- Supports one side of a removable shelf in a delivery robot's cabin. Three heights on each side wall let staff move the shelf.
- Cabin: 440 between the walls, 627 from front to back. The walls are 1 mm stainless sheet.
- Shelf: 438 wide. Edges turned down at its front and back, 554.5 apart inside, must drop over the ledge's ends and keep the shelf in place.
- Three ribs under the shelf, 392 long and centred, must pass between left and right ledges.
- A lamp on the back wall stands 34 into the cabin.
- Load: 500 N on the shelf, half on each side.
- Wiped daily with disinfectant.
- 1,200 a year.

An angle gives a leg to rest on and a leg to weld to the thin wall. It is cut from 1.5 mm stainless 304 and bent once, with legs of 20 mm.

The shelf overlaps the level leg by 19 mm, and 400 mm stays free between left and right, 4 mm more than the ribs need at each end. If all of one side's 250 N sat at the tip, 250 × 18.5 / 206 mm³ would give 22 MPa at the bend.

The length of 550 mm does the locating: the shelf's turned-down edges pass the ends with just over 2 mm each. There are no holes to trap dirt, and the same piece fits both walls at every height.

CAD program (FreeCAD, mm):

```python
"""Shelf ledge."""

import math

import FreeCAD as App
import Part
from FreeCAD import Vector

LEDGE = 20
LEDGE_Y = (-290, 260)
SHELF_T = 1.5

length = LEDGE_Y[1] - LEDGE_Y[0]

t = SHELF_T


def folded(leg, t):
    """Section of a sheet t thick with two legs, bent at an inside radius of t."""
    y = -length / 2
    c = -2 * t  # centre of the bend, in x and z
    outer = c + 2 * t * math.sqrt(0.5)
    inner = c + t * math.sqrt(0.5)

    a = Vector(-leg, y, 0)
    b = Vector(c, y, 0)
    d = Vector(0, y, c)
    e = Vector(0, y, -leg)
    f = Vector(-t, y, -leg)
    g = Vector(-t, y, c)
    h = Vector(c, y, -t)
    i = Vector(-leg, y, -t)

    edges = [
        Part.LineSegment(a, b).toShape(),
        Part.Arc(b, Vector(outer, y, outer), d).toShape(),
        Part.LineSegment(d, e).toShape(),
        Part.LineSegment(e, f).toShape(),
        Part.LineSegment(f, g).toShape(),
        Part.Arc(g, Vector(inner, y, inner), h).toShape(),
        Part.LineSegment(h, i).toShape(),
        Part.LineSegment(i, a).toShape(),
    ]
    return Part.Face(Part.Wire(edges))


result = folded(LEDGE, t).extrude(Vector(0, length, 0))
Part.show(result)
```
